A belt-driven axis has a carriage on a rail inside a hollow aluminium body. This part holds two polyurethane buffers at each end of the rail and takes the blow when the carriage overruns.

Heights are from the deck it stands on; lengths are from the buffers' seating face, positive toward the carriage.
- Buffers: 20 mm diameter, 25 long, M6 studs 9 long; axes at height 27, 12.5 either side of the centre line.
- Blow: 8 kN, shared by both buffers.
- Deck: aluminium, 40 wide and 11.5 thick, free to be drilled; a groove 20.4 wide and 2 deep runs along its middle. It ends at -15; the rail begins at +41.
- The carriage's lug comes to +15 with its underside at height 19.
- Side walls stand 72 apart; a moving belt passes at height 39 and returns under the deck, its teeth reaching up to -14, so no screw may come through.
- 400 a year.

The blow is 8 kN at 27 mm above the deck, so the part must resist both sliding and tipping. I mill an L from 6061-T6 flat bar, 60 mm wide and 12 thick in both legs. At the root of the upright the moment is 8,000 × 15 = 120 N·m, which gives 83 MPa.

Screws alone shouldn't take the sliding force. An 18 mm spigot under the foot does, in a bore in the deck: 8,000 N over 254 mm² is 31 MPa in shear.

The foot points toward the carriage, under the buffers. That puts its two M6 screws 43 mm from the heel about which the blow tips it, and each sees about 3 kN. Their heads are sunk 3 mm, which leaves 4 mm between them and the passing lug. The screws are 20 mm long: from their seat at height 9 they reach -11, 0.5 mm short of the deck's underside. At 25 mm they would hit the returning belt. The foot ends at +40, 1 mm short of the rail. The top, at height 37, passes 2 mm under the belt.

The part in build123d (millimetres):

```python
"""Stop bracket. The buffers' seat is x = 0; the deck's top is z = 35."""

from build123d import *

LEAD_IN = 0.5
DECK_Z = 35
BUFFER_Y = 12.5
BUFFER_Z = 62
STOP_T, STOP_FOOT, STOP_FOOT_Z, STOP_TOP, STOP_Y, STOP_R = 12, 40, 47, 72, 30, 2
STOP_KEY_X = 12
STOP_KEY_D = 18
STOP_KEY_Z = 27
STOP_SCREWS, STOP_SCREW_Z = [(31, -14.5), (31, 14.5)], 44
CLEAR = {3: 3.4, 4: 4.5, 5: 5.5, 6: 6.6}
CBORE = {3: 6.5, 4: 8, 5: 9.5, 6: 11}
ABOVE, BELOW = (Align.CENTER, Align.CENTER, Align.MIN), (Align.CENTER, Align.CENTER, Align.MAX)


def outline(points):
    """A face inside the corners (x, y) or (x, y, radius)."""
    with BuildSketch() as sketch:
        with BuildLine():
            FilletPolyline(*[p[:2] for p in points], radius=[p[2] if len(p) > 2 else 0 for p in points], close=True)
        make_face()
    face = sketch.face()
    return face if face.normal_at().Z > 0 else -face


def facing(origin, normal):
    return Plane(origin, z_dir=normal)


def disc(d, z0, z1, mode=Mode.ADD):
    with Locations((0, 0, z0)):
        Cylinder(d / 2, z1 - z0, align=ABOVE, mode=mode)


def drilled(d, depth):
    Cylinder(d / 2, depth, align=BELOW, mode=Mode.SUBTRACT)


STOP_SIDE = [(-STOP_T, DECK_Z), (STOP_FOOT, DECK_Z), (STOP_FOOT, STOP_FOOT_Z), (0, STOP_FOOT_Z, STOP_R), (0, STOP_TOP), (-STOP_T, STOP_TOP)]
BUFFERS = [(-BUFFER_Y, BUFFER_Z), (BUFFER_Y, BUFFER_Z)]

with BuildPart() as bracket:
    extrude(Plane.XZ * outline(STOP_SIDE), STOP_Y, both=True)
    with Locations((STOP_KEY_X, 0)):
        disc(STOP_KEY_D, STOP_KEY_Z, DECK_Z)
    chamfer(bracket.faces().sort_by(Axis.Z)[0].edges(), LEAD_IN)
    with Locations(*[(x, y, STOP_FOOT_Z) for x, y in STOP_SCREWS]):
        CounterBoreHole(CLEAR[6] / 2, CBORE[6] / 2, STOP_FOOT_Z - STOP_SCREW_Z)
    with Locations(*[facing((0, y, z), (1, 0, 0)) for y, z in BUFFERS]):
        drilled(6, STOP_T)

result = bracket.part
```
